- Endless track for one side of a 0.9 kg toy tank. It is the only thing that touches the floor: hard floors, rugs, dry patio.
- Two equal wheels, 99 mm between centres, axles 33.5 mm above the floor.
- Each wheel has 38 teeth, 1.1 mm wide at the tip, from radius 29.05 to 31.44, in a seat 11 mm wide between flanges of 33 mm radius.
- The front wheel is sprung forward with 6.7 N at that distance, and can move 1.5 mm forward and 3 mm back from there.
- The belt is laid on from the side, by hand, with the front wheel pushed back and the outer flanges off. Each is a disc that is screwed on after the belt.
- Drive: grip limits the pull to about 3.4 N. A jammed track sees 13 N for 0.3 s.
- Volume: 200,000 a year.

Grip, teeth and tread can all come from one shot of polyurethane of 90 Shore A, moulded as a closed loop round a toothed core. There is no cord to lay in and no joint to fail.

The path round the wheels is 4 × 49.5 + 2π × 31.5 = 396 mm. I mould the belt 0.75%, or 3 mm, shorter. Stretched on, it should pull about 3.3 N a run, so two runs balance the 6.7 N spring clear of both ends of its travel. Pushing the wheel back 3 mm frees 6 mm of path, enough to slip the belt on loose.

It has 75 teeth, 2.5 mm deep. A cross rib stands over each tooth, so the thin band between them, about 1.6 mm, does the bending. The ribs reach 33.5 mm from the axle as moulded. Stretched on, the teeth rest on the wheel at 29.05 mm, so the ribs reach 29.05 + 2.5 + 2.24 = 33.8 mm and keep the flanges 0.8 mm off the floor. The axles then stand 0.3 mm higher than the brief's 33.5 mm, which only adds ground clearance. At 10.6 mm wide, the belt has 0.2 mm of play on each side of its seat.

The part in FreeCAD (millimetres):

```python
"""Belt."""

import FreeCAD as App
import Part
from FreeCAD import Vector

AXLE_Y = 49.5
AXLE_Z = 33.5
WHEEL_TEETH = 38
BELT_TEETH, BELT_WIDE, BELT_IN, BELT_OUT, BELT_TOOTH = 75, 10.6, 31.5, 32.9, 2.5
BELT_SHORT = 0.0075  # share by which a belt is shorter than its path: stretched on, it pulls about 3.3 N a run and balances the idler's spring
BELT_HALF, BELT_R = AXLE_Y * (1 - BELT_SHORT), BELT_IN * (1 - BELT_SHORT)  # as moulded, and so drawn a few tenths into the wheels


def belt_teeth():
    """Where the belt's teeth stand on its inner face, y outward; the first is on top of the wheel at -x."""
    pitch = 4 * BELT_HALF / (BELT_TEETH - WHEEL_TEETH)
    z_axis = Vector(0, 0, 1)
    places = []
    for k in range(BELT_TEETH):
        run, steps = divmod(k, BELT_TEETH / 2)
        angle = max(steps - 2 * BELT_HALF / pitch, 0) * 360 / WHEEL_TEETH
        places.append(
            App.Placement(Vector(0, 0, 0), App.Rotation(z_axis, 180 * run))
            * App.Placement(Vector(min(steps * pitch - BELT_HALF, BELT_HALF), 0, 0), App.Rotation(z_axis, -angle))
            * App.Placement(Vector(0, BELT_R, 0), App.Rotation())
        )
    return places


def slot(radius):
    """A solid slot as wide as the belt, round about both axles."""
    z = -BELT_WIDE / 2
    a, b = Vector(-BELT_HALF, -radius, z), Vector(BELT_HALF, -radius, z)
    c, d = Vector(BELT_HALF, radius, z), Vector(-BELT_HALF, radius, z)
    wire = Part.Wire([
        Part.LineSegment(a, b).toShape(),
        Part.Arc(b, Vector(BELT_HALF + radius, 0, z), c).toShape(),
        Part.LineSegment(c, d).toShape(),
        Part.Arc(d, Vector(-BELT_HALF - radius, 0, z), a).toShape(),
    ])
    return Part.Face(wire).extrude(Vector(0, 0, BELT_WIDE))


tread = AXLE_Z - BELT_R
band = slot(BELT_OUT).cut(slot(BELT_R))

profile = [(-0.7, -BELT_TOOTH), (0.7, -BELT_TOOTH), (1.8, 0.2), (0.55, tread), (-0.55, tread), (-1.8, 0.2)]
points = [Vector(x, y, -BELT_WIDE / 2) for x, y in profile]
tooth = Part.Face(Part.makePolygon(points + points[:1])).extrude(Vector(0, 0, BELT_WIDE))

belt = band.multiFuse([tooth.transformed(place.toMatrix()) for place in belt_teeth()]).removeSplitter()

result = belt
Part.show(result)
```
